We need 20,000 driven wheels a year for a small indoor teaching robot. Builders fit them by hand with a screwdriver.

Take the middle of the tread as zero, outboard positive. A plastic shaft, 5.4 mm across with two flats 3.7 mm apart, runs from its shoulder at -12.9 to its end at -5.1. It has a pilot hole in its end for a 2 x 6 mm tapping screw with a 3 mm head. Gearbox screws reach out to -4.4 at 22.3 mm from the axis, so the turning wheel must clear them.

A rubber tyre, 3.5 mm thick and 9 mm wide, is stretched on to give just under 69 mm outside. Round the middle of its bore runs a groove 0.8 mm deep, 2.8 mm wide at the mouth and 1.2 mm at the floor. It mustn't walk off sideways. Nothing may stand further out than +6.

The shaft stalls at 0.08 N m. Someone leaning on the robot puts 29 N on the tread.

ABS, injection moulded, suits 20,000 a year and gives the shaft socket its shape without later work.

The tyre sets the rim at 62 mm. A ridge 0.8 mm high round its middle keeps the tyre on. The mould parts on this ridge, so the tyre hides the seam and gate, and the rim tapers about 1.5 degrees to each side.

The web is 1.4 mm thick and lies almost under the tread's middle, so the 29 N hardly bends it. Its back at -0.2 clears the gearbox screws by 4.2 mm. It has eight 7.7 mm holes.

A 9 mm hub reaches in to -12.6. Its flatted socket is 7.5 mm deep, with 0.05 mm of play at the floor and about 0.2 mm at the mouth. At stall the flats press with about 4 MPa at their edges, if they bear over the full depth. The hub stops 0.3 mm short of the shaft's shoulder, so the screw clamps the socket's floor against the shaft's end.

CAD program (CadQuery, mm):

```python
"""Wheel."""

import math
import cadquery as cq

DRAFT, PIN_DRAFT = 1, 0.6  # degrees, on moulded walls and on core pins
RUN, SLIP = 0.2, 0.1  # play round a moulded piece, and in a fit that is pushed together by hand
ROOT_R = 0.4  # in moulded inside corners
WHEEL_SCREW_D = 2
GEARBOX_Y = 40  # from the robot's centre line to the gearbox's middle plane, which the shaft's shoulder and end are measured from
BOX_T = 18.8
HALF_T = BOX_T / 2
SHAFT_D, SHAFT_FLATS, SHAFT_SHOULDER, SHAFT_END = 5.4, 3.7, 10.6, HALF_T + 9
TRACK = 127
RIM_D, RIM_W, LIP_W, LEDGE_W, LEDGE_DROP, DISH_D = 62, 9, 1.2, 1.6, 1, 50
WEB_Z, WEB_T, WEB_HOLES, WEB_HOLE_D, WEB_PCD = 1.2, 1.4, 8, 7.7, 36
BOSS_D, BOSS_TOP_D, BOSS_H, RECESS_D, RECESS_DEEP, AXIAL_HOLE = 18, 15.5, 1.7, 6, 1.7, 3.2
MARK_D, MARK_PCD, MARK_DEEP = 3.5, 48, 0.1  # ejector seats
WHEEL_HUB_D = 9
RIDGE_W, RIDGE_H = 2, 0.8  # keeps the tyre on
HUB_GAP = 0.3  # off the shaft's shoulder, so that the screw clamps the hub on the shaft's end
WHEEL_HUB_Z, WHEEL_SEAT_Z = (GEARBOX_Y + z - TRACK / 2 for z in (SHAFT_SHOULDER + HUB_GAP, SHAFT_END))


def lean(depth, draft=DRAFT):
    """What the draft takes off a wall of this depth."""
    return depth * math.tan(math.radians(draft))


def flatted(diameter, flats):
    """A circle with two flats, which face along y."""
    return cq.Sketch().circle(diameter / 2).rect(diameter + 1, flats, mode="i").clean()


def tyre_seat(width=RIM_W):
    """The rim's outer face as (r, z), from the inner edge to the outer."""
    r, edge = RIM_D / 2, RIM_D / 2 - lean(width / 2)
    outer = [(r + RIDGE_H, RIDGE_W / 2 - RIDGE_H / 2), (r, RIDGE_W / 2 + RIDGE_H / 2), (edge, width / 2)]
    return [(x, -z) for x, z in outer[::-1]] + outer


lip, face = RIM_D / 2 - LIP_W, RIM_W / 2
ledge, back, top = lip - LEDGE_W, WEB_Z - WEB_T, WEB_Z + BOSS_H
floor, screw = WHEEL_SEAT_Z + WEB_T, (WHEEL_SCREW_D + RUN) / 2

points = [
    (AXIAL_HOLE / 2, floor), (screw, floor), (screw, WHEEL_HUB_Z), (WHEEL_HUB_D / 2, WHEEL_HUB_Z),  # hub
    (WHEEL_HUB_D / 2 + lean(top - WEB_T - WHEEL_HUB_Z), top - WEB_T), (BOSS_TOP_D / 2 - WEB_T / 2, top - WEB_T), (BOSS_D / 2 - WEB_T / 2, back),
    (ledge - lean(face, 3 * DRAFT), back), (ledge, LEDGE_DROP - face), (lip, LEDGE_DROP - face), (lip, -face),  # inner face
    *tyre_seat(),
    (lip, face), (lip, face - LEDGE_DROP), (ledge, face - LEDGE_DROP), (ledge, face - 1.5 * LEDGE_DROP), (DISH_D / 2, WEB_Z),  # outer face
    (BOSS_D / 2, WEB_Z), (BOSS_TOP_D / 2, top), (RECESS_D / 2, top), (RECESS_D / 2, top - RECESS_DEEP),
    (AXIAL_HOLE / 2 + lean(top - RECESS_DEEP - floor, PIN_DRAFT), top - RECESS_DEEP),
]
blends = [(WHEEL_HUB_D / 2, top - WEB_T), (BOSS_TOP_D / 2 - WEB_T / 2, top - WEB_T), (ledge, back), (DISH_D / 2, WEB_Z), (BOSS_D / 2, WEB_Z), (BOSS_TOP_D / 2, top)]
section = cq.Sketch().polygon([*points, points[0]])
for r, z in blends:
    section = section.reset().vertices(cq.selectors.NearestToPointSelector((r, z, 0))).fillet(2 * ROOT_R)
wheel = cq.Workplane("XZ").placeSketch(section).revolve(360, (0, 0, 0), (0, 1, 0))

# slips on the shaft, with its least play at the floor: the flats drive, and the screw holds
depth = WHEEL_SEAT_Z - WHEEL_HUB_Z
seat, mouth = (
    flatted(SHAFT_D + SLIP / 2 + 2 * grow, SHAFT_FLATS + SLIP / 2 + 2 * grow).vertices(">Y or <Y").fillet(ROOT_R + grow)
    for grow in (0, lean(depth, PIN_DRAFT))
)
socket = (
    cq.Workplane("XY", origin=(0, 0, WHEEL_HUB_Z))
    .placeSketch(mouth, seat.moved(cq.Location((0, 0, depth))))
    .loft()
)
wheel = wheel.cut(socket)
wheel = wheel.newObject(wheel.faces("<Z").val().innerWires()).edges().chamfer(0.3)

web_holes = (
    cq.Workplane("XY")
    .polarArray(WEB_PCD / 2, 0, 360, WEB_HOLES)
    .circle(WEB_HOLE_D / 2)
    .extrude(RIM_W, both=True)
)
marks = (
    cq.Workplane("XY", origin=(0, 0, back))
    .polarArray(MARK_PCD / 2, 180 / WEB_HOLES, 360, WEB_HOLES)
    .circle(MARK_D / 2)
    .extrude(MARK_DEEP)
)

result = wheel.cut(web_holes).cut(marks)
```
